The right half of an inverted-V aircraft tail needs its lower covering. Positions are from the aircraft's centreline and the runway. A flat top at height 1,646 mm ends at 250 out, and an upright root begins at 970 out, height 1,110. Between them the spar follows a 39.5° slope with 110 mm bends. The ribs have a symmetrical section, 594 mm in chord and 10% thick, whose leading edge moves forward 48 mm down the slope. A control surface, 640 × 150 mm, is hinged at the trailing edge, 368 mm down the slope from where slope and flat top would meet. A 79 × 114 mm servo cover lies 158 mm ahead of the hinge, 21.5 mm further down the slope. Spar and ribs carry the bending; the skin sees about 0.9 kPa of air load. It sits far behind the balance point, so every gram counts. Forty a year.

The skin only has to hold its shape between ribs, and mass here must be balanced by more in the nose. I make it 0.7 mm thick in ABS, about 0.33 kg, vacuum-formed over a mould and routed to outline.

One sheet covers slope and both bends, so no seam falls on a curve. The mould's draw is square to the slope. The flat-top end then leans 39.5° and the root end 50.5°, and both still leave the mould freely.

A 3 mm flange behind the section bonds to the upper skin. The gaps at the seams are 0.7 mm at the flat top and 1.3 mm at the root.

The cut-out for the control surface leaves 3 mm at each end and reaches 2 mm ahead of the hinge axis. The servo opening is 81 × 116 mm, 1 mm clear of its cover all round. So thin a skin dents easily and needs care in the van.

CAD program (CadQuery, mm):

```python
"""Right tail lower skin, drawn in the sloping panel's own frame, not from centreline and runway:
x down the slope from where slope and flat top would meet, y forward from the wing's trailing edge at the booms,
z square to the slope, up from the middle of the ribs."""

import math
import cadquery as cq

PANEL_WALL = 0.7  # the sloping tail panels
PANEL_GAP = (0.7, 1.3)  # their seams to the flat top and to the root
SEAM = 0.15  # a shell is trimmed so far short of a butt seam, where a bead of glue closes it
TRIM_R = 4.5  # inside corners of routed outlines
LEDGE = 16
NOSE = 0.008  # the nose runs out with draft over this share of the chord
TRAILING = 3  # bonded flange behind the sections
SERVO_HATCH = (-19, 62, 100, 216)  # x0, x1, y0, y1
BOOM_X = 970
TAIL_Z, TAIL_FLAT, TAIL_SLOPE, TAIL_BEND_R = 1646, 392, 39.5, 110
TAIL_LE, TAIL_CHORD, TAIL_SWEEP, TAIL_THICK = -1668, 594, 48, 0.10
FIN_Z = 1110  # where a tail panel stands on its root
RUDDERVATOR_X, RUDDERVATOR = 368, (640, 150)
TAIL_RIB_X = 250  # the flat top has skins of its own up to this rib


def sin(degrees):
    return math.sin(math.radians(degrees))


def cos(degrees):
    return math.cos(math.radians(degrees))


def tan(degrees):
    return math.tan(math.radians(degrees))


Y = cq.Vector(0, 1, 0)
PANEL = cq.Location((TAIL_FLAT, 0, TAIL_Z), (0, 1, 0), TAIL_SLOPE)  # the right tail panel: x down its slope, z out of its upper face
SLOPE_START = TAIL_BEND_R * tan(TAIL_SLOPE / 2)
SLOPE_END = (BOOM_X - TAIL_FLAT) / cos(TAIL_SLOPE) - TAIL_BEND_R * tan(45 - TAIL_SLOPE / 2)
FIN_LE = TAIL_LE + TAIL_SWEEP
CHORD_STEPS = [k / 22 * math.hypot(k / 22, 0.08) / math.hypot(1, 0.08) for k in range(23)]


def closed(curve, *corners):
    """A spline through the points of curve, and straight lines from its end through the corners back to its start."""
    path = [curve[-1], *corners, curve[0]]
    spline = cq.Edge.makeSpline(curve, parameters=list(range(len(curve))))
    return cq.Wire.assembleEdges([spline, *(cq.Edge.makeLine(a, b) for a, b in zip(path, path[1:]))])


def lofted(wires, breaks):
    """One solid, straight or smoothly lofted from one of the wires in breaks to the next."""
    lofts = [cq.Solid.makeLoft(wires[a:b + 1], b == a + 1).Faces() for a, b in zip(breaks, breaks[1:])]
    walls = [f for faces in lofts for f in faces[:-2]]
    return cq.Solid.makeSolid(cq.Shell.makeShell([*walls, lofts[0][-2], lofts[-1][-1]])).fix()


def height(s, thick):
    """NACA four-digit ordinate at the chord fraction s, as a share of the chord."""
    root = s * math.sqrt(math.hypot(1, NOSE) / math.hypot(s, NOSE))
    return max(5 * thick * (0.2969 * root - 0.126 * s - 0.3516 * s**2 + 0.2843 * s**3 - 0.1036 * s**4), 0)


def tail_station(x, z, turn, le, thick=TAIL_THICK):
    """One aerofoil section: its normal, and the points of its lower face."""
    origin, normal = cq.Vector(x, 0, z), cq.Vector(sin(turn), 0, cos(turn))
    return normal, [origin + Y * (le - TAIL_CHORD * s) - normal * (TAIL_CHORD * height(s, thick)) for s in CHORD_STEPS]


def grown(stations, k, wall, flat=True):
    """Section k's points, moved out by the wall along the surface's normal; flat keeps them in the section's plane."""
    here = stations[k][1]
    before, after = stations[max(k - 1, 0)][1], stations[min(k + 1, len(stations) - 1)][1]
    span, points = Y.cross(stations[k][0]), []
    for i, (p, a, b) in enumerate(zip(here, before, after)):
        chordwise = Y * -1 if i == len(here) - 1 else here[i + 1] - here[max(i - 1, 0)]
        normal = (b - a).cross(chordwise).normalized()
        if flat:
            normal = normal - span * normal.dot(span)
        points.append(p + normal * (wall / normal.dot(normal)))
    return points


def foil_body(stations, breaks, wall, reach):
    """Lower half of the tail: the mould (wall 0) or the skin's outer face, with a flange that reaches aft to y = reach."""
    wires = []
    for k, at in enumerate(stations):
        curve, down = grown(stations, k, wall, k in breaks), at[0] * (wall + 3 if wall else LEDGE)
        rear, nose = curve[-1] + Y * (reach - curve[-1].y), curve[0] - curve[1]
        front = curve[0] + (down if wall else nose * (LEDGE**2 / nose.dot(down)))
        wires.append(closed(curve, rear, rear + down, front))
    return lofted(wires, breaks)


def tail_end(end, past=0, thick=TAIL_THICK):
    """The section at the seam to the top skin (0) or on the tail root (1), in the panel's frame; past moves it further out."""
    place = ((TAIL_RIB_X - past, 0, TAIL_Z), (BOOM_X, 0, FIN_Z - past))[end]
    x, _, z = (PANEL.inverse * cq.Location(place)).toTuple()[0]
    return tail_station(x, z, 90 * end - TAIL_SLOPE, (TAIL_LE, FIN_LE)[end], thick)


def tail_stations():
    upper = [tail_station(SLOPE_START + TAIL_BEND_R * sin(a), TAIL_BEND_R * (cos(a) - 1), a, TAIL_LE) for a in (TAIL_SLOPE * (k / 4 - 1) for k in range(5))]
    lower = [tail_station(SLOPE_END + TAIL_BEND_R * sin(a), TAIL_BEND_R * (cos(a) - 1), a, FIN_LE) for a in ((90 - TAIL_SLOPE) * k / 4 for k in range(5))]
    return [tail_end(0, 90, 0.01), tail_end(0, 20), *upper, *lower, tail_end(1, 20), tail_end(1, 90, 0.01)], [0, 1, 2, 6, 7, 11, 12, 13]


def tail_le(x):
    """Leading edge of the sloping panel at x."""
    return TAIL_LE + TAIL_SWEEP * min(max((x - SLOPE_START) / (SLOPE_END - SLOPE_START), 0), 1)


TAIL_HINGE = cq.Plane(
    origin=(RUDDERVATOR_X, tail_le(RUDDERVATOR_X) - TAIL_CHORD - TRAILING + RUDDERVATOR[1], -500),
    xDir=(SLOPE_END - SLOPE_START, TAIL_SWEEP, 0),
    normal=(0, 0, 1),
)


def window(x0, x1, y0, y1, r):
    return (
        cq.Workplane(TAIL_HINGE)
        .center((x0 + x1) / 2, (y0 + y1) / 2)
        .rect(x1 - x0, y1 - y0)
        .extrude(1700)
        .edges("|Z")
        .fillet(r)
    )


def seam_line(end, le):
    """The skin's edge at one end, seen along z, from just short of the leading edge to the trailing edge."""
    run = [(p.x, p.y) for p in grown([tail_end(end, -PANEL_GAP[end]), tail_end(end, 10 * end - 5)], 0, PANEL_WALL / 2)]
    (x0, y0), (x1, y1) = run[:2]
    return [(x1 + (x0 - x1) * (le - SEAM - y1) / (y0 - y1), le - SEAM), *run[1:]]


def tail_skin_outline():
    seam, foot = seam_line(0, TAIL_LE), seam_line(1, FIN_LE)
    bends = (SLOPE_START, SLOPE_END)
    rear = [
        (seam[-1][0], seam[-1][1] - TRAILING),
        *((x, tail_le(x) - TAIL_CHORD - TRAILING) for x in bends),
        (foot[-1][0], foot[-1][1] - TRAILING),
        foot[-1],
    ]
    front = [(x, tail_le(x) - SEAM) for x in reversed(bends)]
    steps = list(range(len(seam)))
    return (
        cq.Workplane("XY", origin=(0, 0, -500))
        .spline(seam, parameters=steps)
        .polyline(rear, includeCurrent=True)
        .spline(foot[::-1], parameters=steps)
        .polyline(front, includeCurrent=True)
        .close()
        .extrude(1700)
        # the gap for the control surface, and the servo's hatch
        .cut(window(-RUDDERVATOR[0] / 2 - 3, RUDDERVATOR[0] / 2 + 3, -300, 2, TRIM_R))
        .cut(window(*SERVO_HATCH, 8))
    )


def make_tail_skin():
    """A formed skin: what lies between the outer face and the mould, trimmed along z to the outline."""
    stations, breaks = tail_stations()
    mould = foil_body(stations, breaks, 0, TAIL_LE - TAIL_CHORD - 30)
    outer = foil_body([tail_end(0, 8), *stations[2:-2], tail_end(1, 8)], [k - 1 for k in breaks[1:-1]], PANEL_WALL, TAIL_LE - TAIL_CHORD - 12)
    return cq.Workplane(obj=outer).cut(cq.Workplane(obj=mould)).intersect(tail_skin_outline())


result = make_tail_skin()
```
